The acrylic window in a machine's lid, 4 mm thick and about 4 kg, lies against the lid's skin and has to be held from below along its two short sides. Take each side rail's inner edge and underside as datum. The window's underside is 10 mm higher and starts 2 mm in from the edge; the skin hides the first 22 mm. The rail has M3 nuts 11 mm behind its edge, one in the middle and one 270 mm to each side. Between the strips that hold the long sides, 650 mm is free. About 7 N rests on each short side, and the window must come out for replacement. The yearly need is 600.

The rail's underside and the window's underside are 10 mm apart, so the retainer is a Z-section that steps up by just that much. One leg lies under the rail on three M3 screws, and the other bears on the acrylic.

The bearing leg ends 19 mm in from the rail's edge. It laps the window by 17 mm and stays 3 mm behind the edge of the skin, out of sight. The web stands 1 mm clear of the rail, so the fit does not depend on the bend.

At 616 mm long, it leaves 17 mm at each end before the neighbouring strips. Seven newtons ask little of it, so 1 mm DC01 is enough and keeps the lid light. It is laser cut with 3.4 mm holes, folded twice and powder coated. Undoing the screws frees this side of the window.

The part in build123d (millimetres):

```python
"""Short retainer."""

import math
from build123d import *

PX = (1, 0, 0)
PZ = (0, 0, 1)
NZ = (0, 0, -1)
HERE = Location()
CUT = Mode.SUBTRACT
CLEAR = {3: 3.4, 4: 4.5, 5: 5.5, 6: 6.6, 8: 9}  # clearance holes
THIN = 1
MITRE_GAP = 0.4  # between two flanges that are butt welded
LID_EDGE = 15
WINDOW = (1190, 636)
GLAZING = 4


def at(x, y, z, up=PZ, along=None):
    """A place whose z points along up. On an upright face its y points to the sky."""
    along = along or (PX if abs(up[2]) > 0.99 else Vector(PZ).cross(Vector(up)))
    return Plane((x, y, z), x_dir=along, z_dir=up).location


def each(places, spots):
    return [p * s for p in places for s in spots]


def about(middle, size):
    return middle - size / 2, middle + size / 2


def on_x(x, points):
    return [(x, y, z) for y, z in points]


def on_y(y, points):
    return [(x, y, z) for x, z in points]


def on_z(z, points):
    return [(x, y, z) for x, y in points]


def sketch(points, r=0):
    face = Face(Wire.make_polygon(points))
    return face.fillet_2d(r, face.vertices()) if r else face


def boss(d, z0, z1, places=(HERE,), mode=Mode.ADD):
    """A round from z0 to z1 at each place."""
    with Locations(*each(places, [Pos(0, 0, (z0 + z1) / 2)])):
        Cylinder(d / 2, abs(z1 - z0), mode=mode)


def drill(d, depth, places=(HERE,), start=0):
    """A hole under each place, from start to depth."""
    boss(d, -start, -depth, places, CUT)


def ring_of(points):
    return list(zip(points, points[1:] + points[:1]))


def normal_of(points):
    return sum(((a - points[0]).cross(b - points[0]) for a, b in ring_of(points)), Vector()).normalized()


def span_on(a, way, p, q):
    """Where p-q lies along the line through a, if it lies on it."""
    if (p - a).cross(way).length + (q - a).cross(way).length < 1e-4:
        return sorted(((p - a).dot(way), (q - a).dot(way)))


def shared_edge(wall, other):
    """The stretch of edge that two walls share, as the first runs round, and whether the other runs the same way."""
    for a, b in ring_of(wall):
        way = (b - a).normalized()
        for p, q in ring_of(other):
            if (span := span_on(a, way, p, q)) and (hi := min(span[1], (b - a).length)) - (lo := max(span[0], 0)) > 1:
                return a + way * lo, a + way * hi, (q - p).dot(way) > 0


def set_back(wall, a, b, depth, t):
    """What a wall gives up along a-b for a bend, with a relief where the bend ends inside the wall."""
    normal, way = normal_of(wall), (b - a).normalized()
    inward, strips, ends = normal.cross(way), [], []
    corners = [q for (p, q), (_, r) in ring_of(ring_of(wall)) if (q - p).cross(r - q).dot(normal) > 1e-6]
    for end, out in ((a, -way), (b, way)):
        free = any((end - c).length < 1e-4 for c in corners)
        ends.append(end + out * 4 * depth * free)
        if not free:
            strips.append([end + out * u + inward * v for u, v in ((0, -300), (t, -300), (t, depth + t), (0, depth + t))])
    return [sketch(s) for s in [*strips, [ends[0] - inward, ends[1] - inward, ends[1] + inward * depth, ends[0] + inward * depth]]]


def fold(t, out, *outlines, welded=False):
    """Sheet metal from the sharp outlines of one of its two skins. The first faces out; each later one is a flange on the
    first wall that it shares an edge with, bent at an inside radius of t. Other shared edges stay open corners, but for welded mitres."""
    walls = [[Vector(p) for p in o] for o in outlines]
    if normal_of(walls[0]).dot(Vector(out)) < 0:
        walls[0].reverse()
    strips, bends = [[] for _ in walls], []
    for i, wall in enumerate(walls):
        met = [(j, edge) for j in range(i) if (edge := shared_edge(walls[j], wall))]
        if met and met[0][1][2]:
            wall.reverse()
        for j, (a, b, _) in met:
            n0, n1 = normal_of(walls[j]), normal_of(wall)
            convex, angle = n1.cross(a - b).dot(n0) < 0, n0.get_angle(n1)
            depth = (2 * t if convex else t) * math.tan(math.radians(angle / 2))
            if j == met[0][0]:
                bends.append((j, i, a, b, depth, angle, n0 * (-2 * t if convex else t), n0.cross(n1)))
            else:
                depth = max(depth, MITRE_GAP / 2 if welded else t)
            strips[j] += set_back(walls[j], a, b, depth, t)
            strips[i] += set_back(wall, b, a, depth, t)
    faces = [sketch(w).cut(*s).faces()[0] if s else sketch(w) for w, s in zip(walls, strips)]
    for face, wall in zip(faces, walls):
        extrude(face, amount=t, dir=-normal_of(wall))
    for j, i, a, b, depth, angle, centre, axis in bends:
        way, lo, hi = (b - a).normalized(), 0, (b - a).length
        for k, hand in ((i, -1), (j, 1)):
            root = a + normal_of(walls[k]).cross(way) * hand * depth
            spans = [s for e in faces[k].edges() if (s := span_on(root, way, e @ 0, e @ 1))]
            lo, hi = max(lo, min(s[0] for s in spans)), min(hi, max(s[1] for s in spans))
        p, q, thick = root + way * lo, root + way * hi, normal_of(walls[j]) * t
        revolve(sketch([p, q, q - thick, p - thick]), Axis(root + centre, axis), angle)


def run(line, x=None, y=None, z=None):
    """The walls of a folded section: its line of corners, drawn through the span given."""
    place, (lo, hi) = (on_x, x) if x else (on_y, y) if y else (on_z, z)
    return [place(lo, [a, b]) + place(hi, [b, a]) for a, b in zip(line, line[1:])]


SHORT_RETAINER_SCREWS = [at(x, -11, -THIN, NZ) for x in (-270, 0, 270)]
long = WINDOW[1] - 20
screws = SHORT_RETAINER_SCREWS

step = LID_EDGE - THIN - GLAZING
with BuildPart() as p:
    fold(THIN, PZ, *run([(-20, 0), (1, 0), (1, step), (19, step)], x=about(0, long)))
    drill(CLEAR[3], THIN, screws)

result = p.part
```
